A round delivery robot needs a fixed lower cover for its rear half. A technician takes it off to reach the battery, so it must come away straight to the rear with very little undoing. Measured from the floor and the robot's upright axis:
- four 9 mm pillars stand at radius 196 mm, 22° and 66° either side of straight back, in a 3.4 mm gap above the deck (top at 217 mm);
- a steel bracket 195 mm behind the axis has an M4 nut at height 55;
- on that bracket sit a charging block, 96 x 48 mm at its base, centred at height 100, and a switch with a 26 mm rim at height 160, worked by finger;
- the front cover, 240 mm in radius at height 160, has 2 mm thick edges that slide up to 9.6 mm behind the axis, outside this cover;
- an air vent, 16 x 78 mm, sits in each flank at height 141, centred level with the axis, so that it straddles this cover's front edge;
- a rubber safety edge, which stops the robot when pressed, runs round it just below this cover, with its top at height 28.

Wiped daily; knocked by luggage. 3,000 a year.

Quick removal decides the fixing. Four open-ended forks slide round the pillars and hold the top edge, and a single screw at the bottom, sunk in a well, does the rest. The fork slots widen toward their mouths, so the cover finds its place as it is pushed on.

I mould it in ABS, 3 mm thick, which gives forks, wells and openings in one shot.

The flanks are sunk 2.5 mm below the round outline, as flats that run back about 38 mm. The front cover's 2 mm edges pass over them with 0.5 mm to spare at rest. The flats narrow by 0.8° to the rear, so the gap at the front cover's edge opens as it moves back. The front cover's inside narrows forward by the same angle, so at this cover's own front edge the gap closes, but only to 0.4 mm.

The charging block comes through a 98 x 50 mm window. The switch lies at the bottom of a 38 mm well with a 28 mm hole, where a finger reaches it but a passing trolley does not.

CAD program (CadQuery, mm):

```python
"""Rear skirt."""

import math
import cadquery as cq

WALL = 3
SEAM = 0.4  # gap between neighbouring covers
DRAFT, SKIRT_DRAFT, FORK_DRAFT = 1, 1.5, 0.55
ROOT_R = WALL / 2  # inside corners of the mouldings
FAR = 300  # beyond the skin on every side
SKIRT_Z0, SKIRT_Z1 = 28.5, 220
SKIRT_LINE = [(219, 18), (234, 80), (240, 160), (234.5, 230)]  # radius, height
FLANK_SINK = 2.5
FLANK_DRAFT = 0.8
SPLIT_Y, LAP = 2, 4  # this cover starts LAP ahead of SPLIT_Y, under the front cover's edge
VENT_W, VENT_L, VENT_Z = 16, 78, 141
DECK_Z, DECK_T, DECK_R = 213, 4, 206
DECK_TOP = DECK_Z + DECK_T
TAIL_Y = 195
BLOCK_W = 96
BLOCK_H = 48
BLOCK_Z = 100
SWITCH_Z = 160
TAIL_SCREW_Z = 55
LUG_R, LUG_W, LUG_ANGLES, FOOT_D = 196, 20, (-66, -22, 22, 66), 9
THIN = 2.5
CLEAR = {3: 3.4, 4: 4.5, 5: 5.5, 6: 6.6}
REAR = (0, 1, 0)

# seat, bore, hole
REAR_SKIRT_WELLS = [
    ((0, TAIL_Y, TAIL_SCREW_Z), 8.6, CLEAR[4]),
    ((0, TAIL_Y + 1, SWITCH_Z), 38, 28),
]


def tan(degrees):
    return math.tan(math.radians(degrees))


def taper(at, d, length, angle=DRAFT):
    """A drafted pin that stands on a point and widens towards the rear."""
    cone = cq.Solid.makeCone(
        d / 2, d / 2 + length * tan(angle), length, cq.Vector(*at), cq.Vector(*REAR)
    )
    return cq.Workplane(obj=cone)


def skirt_form(inset=0):
    line = [(r - inset, z) for r, z in SKIRT_LINE]
    return (
        cq.Workplane(cq.Plane(origin=(0, 0, 0), xDir=(1, 1, 0), normal=(1, -1, 0)))
        .spline(line)
        .lineTo(0, line[-1][1])
        .lineTo(0, line[0][1])
        .close()
        .revolve(360, (0, 0, 0), (0, 1, 0))
    )


def flank_form(inset):
    """The skirt's section at its seam, run out along y and narrowing both ways by its draft."""
    sections = []
    for y in (-FAR, 0, FAR):
        line = [(r - inset - abs(y) * tan(FLANK_DRAFT), z) for r, z in SKIRT_LINE]
        left = [(-r, z) for r, z in line[::-1]]
        sections.append(
            cq.Workplane("XZ", origin=(0, y, 0))
            .spline(line)
            .lineTo(*left[0])
            .spline(left[1:], includeCurrent=True)
            .close()
            .val()
        )
    return cq.Workplane(obj=cq.Solid.makeLoft(sections, True))


def rear_skirt_form(inset=0):
    return skirt_form(inset).intersect(flank_form(inset + FLANK_SINK))


def side_slot(length, width, z, grow=0):
    """An upright slot with round ends through both flanks."""
    return (
        cq.Workplane("YZ")
        .center(0, z)
        .slot2D(length + 2 * grow, width + 2 * grow, 90)
        .extrude(FAR, both=True)
    )


def half_cover(form, z0, z1):
    """The rear half of a skin, WALL thick; it reaches in under the front one's edge."""
    half = cq.Workplane(origin=(0, SPLIT_Y - LAP, z0)).box(
        2 * FAR, FAR, z1 - z0, centered=(True, False, False)
    )
    return form().intersect(half).cut(form(WALL))


def sink_wells(cover, form, wells, draft):
    """Cups that reach in from the skin to a seat on the frame, rounded at the root, and at the floor where that is wide enough."""
    for (x, y, z), bore, hole in wells:
        floor = (x, y + WALL, z)
        cover = cover.union(taper((x, y, z), bore + 2 * THIN, 60, draft).intersect(form(WALL / 3)))
        # the root runs round the cup where it meets the skin, some 40 from the seat
        cover = cover.edges(cq.selectors.NearestToPointSelector((x, y + 40, z))).fillet(ROOT_R)
        cover = cover.cut(taper(floor, bore, 60, draft))
        if bore - hole > 4 * ROOT_R:
            cover = cover.edges(cq.selectors.NearestToPointSelector(floor)).fillet(ROOT_R)
        cover = cover.cut(
            cq.Workplane("XZ", origin=(x, y, z)).circle(hole / 2).extrude(WALL + 1, both=True)
        )
    return cover


def skirt_half():
    """Rear half of the skirt, with four forks that slide into the gap above the deck; both their faces have draft."""
    gap = FOOT_D / 2 + SEAM
    slot = both_sides([(gap, 0), (gap + 2 * tan(DRAFT), 2), (gap + 1.5, LUG_W)])
    outline = (
        cq.Sketch()
        .push([(0, LUG_W / 2 - 130 / 2)])
        .trapezoid(LUG_W + 8, 130, 90 - 2 * DRAFT)
        .reset()
        .circle(gap, mode="s")
        .polygon([*slot, slot[0]], mode="s")
        .vertices(">Y")
        .fillet(1.5)
        .reset()
    )
    skirt = half_cover(rear_skirt_form, SKIRT_Z0, SKIRT_Z1)
    for angle in LUG_ANGLES:
        x = LUG_R * math.sin(math.radians(angle))
        y = -LUG_R * math.cos(math.radians(angle))
        root, seat = [
            -math.sqrt(r**2 - (abs(x) - LUG_W / 2) ** 2) for r in (SKIRT_LINE[2][0], DECK_R)
        ]
        y0, y1 = -FAR, y + LUG_W
        side = (
            cq.Workplane("YZ")
            .polyline(
                [
                    (y0, DECK_TOP + (y0 - seat) * tan(FORK_DRAFT)),
                    (y1, DECK_TOP + (y1 - seat) * tan(FORK_DRAFT)),
                    (y1, SKIRT_Z1 - (y1 - root) * tan(FORK_DRAFT)),
                    (y0, SKIRT_Z1 - (y0 - root) * tan(FORK_DRAFT)),
                ]
            )
            .close()
            .extrude(FAR, both=True)
        )
        lug = (
            cq.Workplane("XY", origin=(x, y, DECK_TOP))
            .placeSketch(outline)
            .extrude(2 * WALL, both=True)
            .intersect(side)
            .rotate((0, 0, 0), (0, 0, 1), 180)
            .intersect(skirt_form(WALL / 2))
        )
        skirt = skirt.union(lug)
    return skirt


def both_sides(half):
    """An outline from its right half."""
    return [*half, *((-x, y) for x, y in half[::-1])]


# window for the charging block
window = (
    cq.Workplane(origin=(0, TAIL_Y, BLOCK_Z))
    .box(BLOCK_W + 2, FAR, BLOCK_H + 2, centered=(True, False, True))
    .edges("|Y")
    .fillet(7)
)

skirt = sink_wells(skirt_half(), rear_skirt_form, REAR_SKIRT_WELLS, SKIRT_DRAFT)
skirt = skirt.cut(side_slot(VENT_L, VENT_W, VENT_Z, SEAM)).cut(window)

result = skirt
```
